A small toy aircraft has an accessory socket in its back, and this cover closes it flush and comes off by hand, without tools, at roughly 10 N on a pull tape 9 mm wide, whose foot, narrowed to 6.6 mm, is stuck at its rear edge. Measured from the pocket floor on the centre line, with y to the rear, the pocket is 24.5 mm wide and runs from y −14.95 to 15.25, with rear corners of 7.65 mm radius and a round front that is still 22.9 mm wide at y −5.5; the surrounding skin is a dome 3.6 mm high at the centre and about 2.1 mm at the rear, and the floor has a slot 2 mm wide along each side wall from y 2.7 to 7.3, below which the wall ends in a ledge at z −3.2. A bare circuit board lies at z −5.4, use is dry, and 100,000 covers are needed a year.

The cover has to snap in, tip out and stay clear of the board. A one-piece ABS moulding does this with no added spring. It is 24.2 mm wide, which leaves 0.15 mm a side, and its top follows the dome. The skin and rim are 1.2 mm.

Two hooks, 3 mm wide and 1 mm thick, reach through the slots. Slits 1 mm wide beside each hook run up into the rim and free 5.1 mm of length. Each barb overlaps its ledge by 0.35 mm, so the strain is 1.5 × 1 × 0.35 / 5.1² = 2 %, which ABS can take repeatedly.

The barb's upper face is a ramp, so a pull releases it. The hook tips end 0.85 mm above the board.

A notch 7 mm wide and 0.7 mm deep at the rear takes the tape's foot and a fingernail. Pulled there, the hatch turns about its front edge, and the hooks swing back in the long slots.

The part in FreeCAD (millimetres):

```python
"""Hatch. Here z is the height above the ground that the aircraft stands on: the pocket floor lies at z = 60.4."""

import math
import FreeCAD as App
import Part
from FreeCAD import Vector

SEAM = 48.5
WAIST = 57
NECK_W, NECK_AT = 13.6, 72  # an arm's width, and how far from the centre
FLANK_END = 50.5  # the flank runs this far along x, into the pod
CROWN = (15.5, 5.5, 55, 2, -0.2)
WALL = 1.2
RIB_DRAFT = 0.6
HATCH_W, HATCH_REAR, HATCH_FRONT, HATCH_R = 24.2, 15.1, -14.8, 7.5
HATCH_CHEEK = (11.3, -5.5)  # where its side turns into the round front
NOTCH_W = 7
NOTCH_DEEP = 0.7
POCKET_Z = 60.4
HOOK_Y, HOOK_W, HOOK_T, HOOK_Z, HOOK_BARB = 4.5, 3, 1, 57.2, 0.5  # the main board is bare under the hooks
HOOK_ROOT = 61.9
HOOK_SLIT = 1
HOOK_RAMP, HOOK_LAND, HOOK_NOSE = 0.5, 0.15, 0.8  # heights of the ramp that lets go, the land and the lead-in
HOOK_CREST = HOOK_Z + 0.1 - HOOK_RAMP

ORIGIN, Z_AXIS = Vector(0, 0, 0), Vector(0, 0, 1)


def block(xs, ys, root, tip, draft=RIB_DRAFT):
    """A drafted pocket up along z, which spans xs and ys at its root."""
    (x0, x1), (y0, y1) = sorted(xs), sorted(ys)
    d = (tip - root) * math.tan(math.radians(draft))
    # a wedge narrows along y, so it is made lying down and then stood up
    wedge = Part.makeWedge(x0, root, -y1, -y1 + d, x0 + d, x1, tip, -y0, -y0 - d, x1 - d)
    return wedge.rotated(ORIGIN, Vector(1, 0, 0), 90)


def about(middle, width):
    return middle - width / 2, middle + width / 2


def flank(r):
    """Each flank is the curve y^2 - x^2 = flank(r): a hyperbola that opens a little toward the neck."""
    waist = WAIST / 2
    return waist**2 + (NECK_W * NECK_AT - waist**2) * (r**3 - waist**3) / (NECK_AT**3 - waist**3)


def flank_point(x):
    y = WAIST / 2
    for _ in range(12):
        y = math.sqrt(x * x + flank(math.hypot(x, y)))
    return Vector(x, y, 0)


def rise_squared(x, y):
    """The square of the skin's height from the seam: a dome that falls along the arms and rounds off to the flanks."""
    centre, end, reach, fall, full = CROWN
    r = math.hypot(x, y)
    across = ((y * y - x * x) / flank(r)) ** 2
    return (end + (centre - end) * math.exp(-((r / reach) ** fall))) ** 2 * (1 - across) * (1 + full * across)


def skin_section(along, inset):
    """A section of the skin from an arm's back to its flank; along runs from 0 at the waist to 1 in the pod."""
    arm, end = Vector(1, 1, 0).normalize(), flank_point(FLANK_END)
    back, edge = arm * (end.dot(arm) * along), flank_point(FLANK_END * along)

    def point(angle):
        p, e = back + (edge - back) * math.sin(math.radians(angle)), 1e-4
        z = math.sqrt(rise_squared(p.x, p.y)) if angle < 90 else 0
        slope = [(rise_squared(p.x - dx, p.y - dy) - rise_squared(p.x + dx, p.y + dy)) / (2 * e) for dx, dy in ((e, 0), (0, e))]
        normal = Vector(slope[0], slope[1], 2 * z).normalize()
        if along == 1:
            normal = normal - arm * normal.dot(arm)
        return Vector(p.x, p.y, SEAM + z) - normal * inset

    step = 90 / 8
    curve = Part.BSplineCurve()
    curve.interpolate(
        Points=[point(k * step) for k in range(9)],
        Parameters=[float(k) for k in range(9)],
        InitialTangent=(point(step / 100) - point(-step / 100)) * 50,
        FinalTangent=Vector(0, 0, (SEAM - point(90 - step / 100).z) * 100),
    )
    return curve.toShape()


def skin(inset=0):
    """The airframe's middle and arms above the seam as a solid, or the same lying inset inside it."""
    sections = [skin_section((k / 12) ** 1.3, inset) for k in range(13)]
    middle = Vector(1, -1, 0)
    cheek, last = Part.makeLoft([Part.Wire([s]) for s in sections], False, False).Faces[0], sections[-1]
    other = last.mirror(ORIGIN, middle)
    foot = Part.LineSegment(last.Vertexes[-1].Point, other.Vertexes[-1].Point).toShape()
    arm = [cheek, cheek.mirror(ORIGIN, middle), Part.Face(Part.Wire([last, other, foot]))]
    shell = Part.makeCompound([face.rotated(ORIGIN, Z_AXIS, 90 * k) for k in range(4) for face in arm])
    shell.sewShape()
    rim = [e for e in shell.Edges if abs(e.CenterOfMass.z - SEAM) < 1e-4]
    rim.sort(key=lambda e: math.atan2(e.CenterOfMass.y, e.CenterOfMass.x))
    closed = Part.makeCompound(shell.Faces + [Part.Face(Part.Wire(rim))])
    closed.sewShape()
    return Part.makeSolid(closed.Shells[0])


def hatch_front(side, cheek, front):
    """The round front as one cubic spline, from side through cheek and front to the other side."""
    h0, h1 = side.distanceToPoint(cheek), cheek.distanceToPoint(front)
    t = h0 / (h0 + h1)
    a = side + Vector(0, -1, 0) * (h0 / 3)
    b = front + Vector(1.45, 0, 0) * (h1 / 3)
    q = (cheek - a * (1 - t) ** 2 - b * t**2) * (1 / (2 * t * (1 - t)))  # takes the curve through cheek
    poles = [side, a, q, b]
    poles += [Vector(-p.x, p.y, 0) for p in reversed(poles)]
    curve = Part.BSplineCurve()
    curve.buildFromPolesMultsKnots(poles, [4, 1, 2, 1, 4], [0.0, h0, h0 + h1, h0 + 2 * h1, 2 * (h0 + h1)], False, 3)
    return curve


def hatch_outline(grow=0):
    half, (cheek_x, cheek_y) = HATCH_W / 2 + grow, HATCH_CHEEK
    rear, r = HATCH_REAR + grow, HATCH_R + grow
    bulge = r * (1 - math.sqrt(0.5))
    outline = [
        Part.LineSegment(Vector(r - half, rear, 0), Vector(half - r, rear, 0)),
        Part.Arc(Vector(half - r, rear, 0), Vector(half - bulge, rear - bulge, 0), Vector(half, rear - r, 0)),
        Part.LineSegment(Vector(half, rear - r, 0), Vector(half, 0, 0)),
        hatch_front(Vector(half, 0, 0), Vector(cheek_x + grow, cheek_y - grow / 4, 0), Vector(0, HATCH_FRONT - grow, 0)),
        Part.LineSegment(Vector(-half, 0, 0), Vector(-half, rear - r, 0)),
        Part.Arc(Vector(-half, rear - r, 0), Vector(bulge - half, rear - bulge, 0), Vector(r - half, rear, 0)),
    ]
    return Part.Face(Part.Wire([c.toShape() for c in outline]))


def hatch_prism(grow, low, high=SEAM + CROWN[0] + 2):
    return hatch_outline(grow).translated(Vector(0, 0, low)).extrude(Vector(0, 0, high - low))


def hatch_room(wall):
    room = hatch_prism(-wall, POCKET_Z - 1).common(skin(wall))
    return room.cut(block(about(0, NOTCH_W + 2 * wall), (HATCH_REAR - NOTCH_DEEP - wall, HATCH_REAR), POCKET_Z - 1, SEAM + CROWN[0], 0))


def hook_gaps():
    """Where the rim gives way to the hooks and their slits."""
    return [block((s * (HATCH_W / 2 - 2 * WALL), s * (HATCH_W / 2 + 1)), about(HOOK_Y, HOOK_W + 2 * HOOK_SLIT), POCKET_Z, HOOK_ROOT) for s in (1, -1)]


def make_hatch():
    half, top = HATCH_W / 2, SEAM + CROWN[0] + 1
    hatch = hatch_prism(0, POCKET_Z).common(skin())
    hatch = hatch.cut(hatch_room(WALL))
    hatch = hatch.cut(block(about(0, NOTCH_W), (HATCH_REAR - NOTCH_DEEP, HATCH_REAR + 1), POCKET_Z, top, 0))
    for gap in hook_gaps():
        hatch = hatch.cut(gap)
    # snap hooks, which bend by 2 % and which 9 N on the tape pull out
    tip = HOOK_CREST - HOOK_LAND - HOOK_NOSE
    profile = [(half - HOOK_T, HOOK_ROOT), (half - HOOK_T + 0.1, tip), (half - 0.05, tip), (half + HOOK_BARB, HOOK_CREST - HOOK_LAND),
               (half + HOOK_BARB, HOOK_CREST), (half + 0.04, HOOK_CREST + HOOK_RAMP), (half, HOOK_ROOT)]
    for s in (1, -1):
        points = [Vector(s * x, HOOK_Y - HOOK_W / 2, z) for x, z in profile]
        hook = Part.Face(Part.makePolygon(points + points[:1])).extrude(Vector(0, HOOK_W, 0))
        hatch = hatch.fuse(hook)
    return hatch.removeSplitter()


result = make_hatch()
Part.show(result)
```
